The nose and tail arms of a drone fold down for transport and must come to rest at 90°. This part is what they rest against. Datum: hinge axis (mm).

- It sits in an aluminium fork, between two ears 30 apart. The fork's back wall is 25 behind the axis, with 5.5 radii in its corners.
- It is held by one M4 screw in the back wall, 20 from the axis toward the folded arm.
- The folded arm presents two walls, 9 to 13.9 either side of the middle. Their faces have 1.2° of forging draft: at 90° they lie 13.3 behind the axis at 13 along the arm, and 13.6 at 27.
- A 10.6 thick harness passes between those walls and must stay free.
- Load: 60 N at the motor, 396 from the axis, from jolts on farm tracks.
- Spray, 0 to 40 °C. 20,000 a year.

What is needed is a small block with two contact faces and a free way between them. Glass-filled nylon, PA6-GF30, moulds that in one shot and resists the spray.

It is a U. A 4.5 mm web lies on the back wall under the screw, and two cheeks rise along the ears to 13.6 mm from the axis, where the arm's walls land. The cheeks are 4.4 mm thick at the foot, which leaves 20.8 mm between them for the harness.

The jolt gives 60 × 0.396 = 24 N m. The arm's walls overlap the cheeks on 93 mm², but their draft lands them on the outer end first. With the load on the outer third, 24.6 mm out, that is 0.98 kN on 31 mm², or 32 MPa, and about twice that at the very edge. Moist PA6-GF30 bears about 100 MPa, so the cheeks hold.

The web's back edges are cut off to sit inside the fork's corner radii. A 45° cut, 4.5 mm in from each side, is slightly too small: it leaves the back 20.6 mm wide, where the wall is flat for only 19 mm, so the edges ride on the radii and hold the web 0.06 mm off the wall. The cut therefore goes 5.4 mm in at the back, which leaves 18.8 mm. Each cheek then takes its 0.49 kN about 2.8 mm outside the back's edge, which bends the web with 1.37 N m. Even if the strip beyond the screw hole, 4.7 mm wide and 4.5 mm thick, took all of that, it would see 86 MPa, still under the 100. The block is 29.6 mm wide, 0.2 mm short of each ear, so it drops in, and the ears keep it from turning on its single screw.

The model, in FreeCAD:

```python
"""Fold stop. Ends the fold of the nose and the tail arm at a right angle; the harness passes between its cheeks."""

import math
import FreeCAD as App
import Part
from FreeCAD import Vector

BOTH = (1, -1)
DRAFT = 1.0
FLANGE_FRONT = -25
FORK_GAP = 30
FORK_CORNER = 5.5  # the web's back edges stay clear of these radii
STOP_Y = (13, 27)
STOP_FACE = -13.6
STOP_WEB = 4.5
STOP_BOLT = 20


def slope(degrees):
    return math.tan(math.radians(degrees))


def oblong(x, y0, y1, z0, z1, inset_y=0.0, inset_z=0.0):
    """A rectangular wire across the X axis, its sides drawn in by the insets."""
    y0, y1 = y0 + inset_y, y1 - inset_y
    z0, z1 = z0 + inset_z, z1 - inset_z
    return Part.makePolygon([
        Vector(x, y0, z0),
        Vector(x, y1, z0),
        Vector(x, y1, z1),
        Vector(x, y0, z1),
        Vector(x, y0, z0),
    ])


def drafted(y0, y1, z0, z1, x0, x1, draft=DRAFT):
    """A body that narrows from x0 to x1."""
    inset = abs(x1 - x0) * slope(draft)
    return Part.makeLoft([oblong(x0, y0, y1, z0, z1), oblong(x1, y0, y1, z0, z1, inset, inset)], True, True)


def post(y, z, x0, x1, d, draft=DRAFT):
    """A round boss or core pin, d across at x0, that narrows toward x1."""
    high = abs(x1 - x0)
    way = Vector(1 if x1 > x0 else -1, 0, 0)
    return Part.makeCone(d / 2, d / 2 - high * slope(draft), high, Vector(x0, y, z), way)


half, rim = FORK_GAP / 2 - 0.2, FLANGE_FRONT + STOP_WEB
web = Part.makeLoft([
    oblong(rim, -half, half, *STOP_Y),
    oblong(FLANGE_FRONT, -half, half, *STOP_Y, FORK_CORNER - 0.1, 0.1),
], True, True)
cheeks = []
for s in BOTH:
    y0, y1 = sorted((s * half, s * (half - 4.4)))
    cheeks.append(drafted(y0, y1, *STOP_Y, rim, STOP_FACE))
stop = web.multiFuse(cheeks).removeSplitter()
stop = stop.cut(post(0, STOP_BOLT, rim, FLANGE_FRONT, 4.6))

result = stop
Part.show(result)
```
